Inside a robot reducer, two discs orbit with a throw of 1.1 mm, on opposite sides of the axis, against forty fixed pins of Ø4 on a Ø120 circle. One orbit moves a disc on by one lobe. Each carries 515 N m at worst, with 0.002 mm of play a flank.

From the disc's centre:

- **Drive:** three caged roller sets, 30 mm over the rollers and 11 wide, at radius 33.75, at 0°, 120° and 240°. The rollers run directly in the disc.
- **Carrier sleeves:** Ø22, at radius 41.25 from the unit's axis, at 60°, 180° and 300°. They turn with the discs but don't orbit. They pass through and must not touch.
- **Input shaft:** its Ø25.75 pinion is fed through the middle at assembly, on the unit's axis.
- **Axial room:** 11.2 mm.

Grease has to pass from one side to the other. The pins are pushed in last, picked from grades 0.001 apart to suit the gauged discs and pin grooves. We make 4,000 a year and want one part number for both positions.

Rollers run in the bores and pins on the rim, so the disc is bearing steel 100Cr6, forged, turned, milled and hardened through. Faces and crank bores are ground. The lobes are form-ground last, two discs together on a mandrel in those bores, because 0.002 of play can't survive hardening.

Forty pins and one lobe per orbit give 39 lobes. They stand a quarter pitch off the crank bores, so the same disc turned over fits the opposite throw.

The disc is 11 wide, which leaves 0.1 a side. The sleeve holes are Ø25: 12.5 - 11 - 1.1 leaves 0.4 clear, with at least 3.1 of rim outside. The Ø29 centre hole lets the pinion by with 0.5 to spare when the disc stands off centre.

Six Ø8 windows between the larger holes pass grease. The rim is chamfered 0.3 on both sides to lead the pins in.

The model, in build123d:

```python
"""Cycloid disc."""

from math import cos, hypot, pi, radians, sin
from build123d import *

EDGE, SMALL_EDGE = 0.5, 0.3  # chamfers: 0.5 on the sleeve holes, 0.3 on the crank bores and lobes
PINS = 40
PIN_D = 4
PIN_PCD = 120
LOBES, THROW = PINS - 1, 1.1
LOBE_PLAY = 0.002  # a flank, as form-ground after hardening by a gear grinder outside the shop
LOBE_PHASE = 90 / LOBES  # a quarter pitch: one disc, turned over, serves as the other
DISC_W = 11
DISC_CENTRE_D, DISC_POST_HOLE_D, DISC_WINDOW_D = 29, 25, 8
MODULE = 1.25
PINION_TEETH = 18
PLANET_TEETH = 36
CRANK_R = MODULE * (PINION_TEETH + PLANET_TEETH) / 2
ECCENTRIC_D = 20
ROLLER_D = 5
DISC_BORE_D = ECCENTRIC_D + 2 * ROLLER_D
OUTPUT_PCD = 88
POST_PCD = 82.5
POST_ANGLE = 60


def polar(r, angle):
    return r * cos(radians(angle)), r * sin(radians(angle))


def circle_of(pcd, count, start=0):
    return [polar(pcd / 2, start + 360 * k / count) for k in range(count)]


CRANKS = circle_of(2 * CRANK_R, 3)
POSTS = circle_of(POST_PCD, 3, POST_ANGLE)
OUTPUT_HOLES = circle_of(OUTPUT_PCD, 6, 30)


def rims(part, z, *diameters):
    """The circular edges of these diameters at height z."""
    return [e for e in part.edges().filter_by(GeomType.CIRCLE) if abs(e.arc_center.Z - z) < 1e-3 and any(abs(2 * e.radius - d) < 1e-3 for d in diameters)]


def lobe_point(lobe, offset=0):
    """A point of the disc's rim, or offset outside it: the pins' epitrochoid less their radius. Whole values of lobe are valleys."""
    t = 360 * lobe / LOBES
    (ax, ay), (bx, by) = polar(PIN_PCD / 2, t + LOBE_PHASE), polar(THROW, PINS * t + LOBE_PHASE)
    nx, ny = ax - PINS * bx, ay - PINS * by
    inward = (PIN_D / 2 + LOBE_PLAY - offset) / hypot(nx, ny)
    return ax - bx - inward * nx, ay - by - inward * ny


def lobe_steps(count):
    """Places along one lobe, closer together in the valleys, where the rim bends fastest."""
    return [k / count - 0.1 * sin(2 * pi * k / count) for k in range(count + 1)]


def lobed(z, offset=0):
    """The disc's outline at height z."""
    with BuildSketch(Plane.XY.offset(z)) as outline:
        with BuildLine():
            for lobe in range(LOBES):
                Spline(*[lobe_point(lobe + step, offset) for step in lobe_steps(32)])
        make_face()
    return outline.sketch


face = DISC_W / 2
with BuildPart() as disc:
    # lobes, chamfered on both sides to lead the pins in
    loft([lobed(-face, -SMALL_EDGE), lobed(SMALL_EDGE - face), lobed(face - SMALL_EDGE), lobed(face, -SMALL_EDGE)], ruled=True)
    Hole(DISC_CENTRE_D / 2)
    with Locations(*CRANKS):
        Hole(DISC_BORE_D / 2)
    with Locations(*POSTS):
        Hole(DISC_POST_HOLE_D / 2)
    # grease windows, between the larger holes
    with Locations(*OUTPUT_HOLES):
        Hole(DISC_WINDOW_D / 2)
    for z in (face, -face):
        chamfer(rims(disc, z, DISC_BORE_D), SMALL_EDGE)
        chamfer(rims(disc, z, DISC_POST_HOLE_D), EDGE)

result = disc.part
```
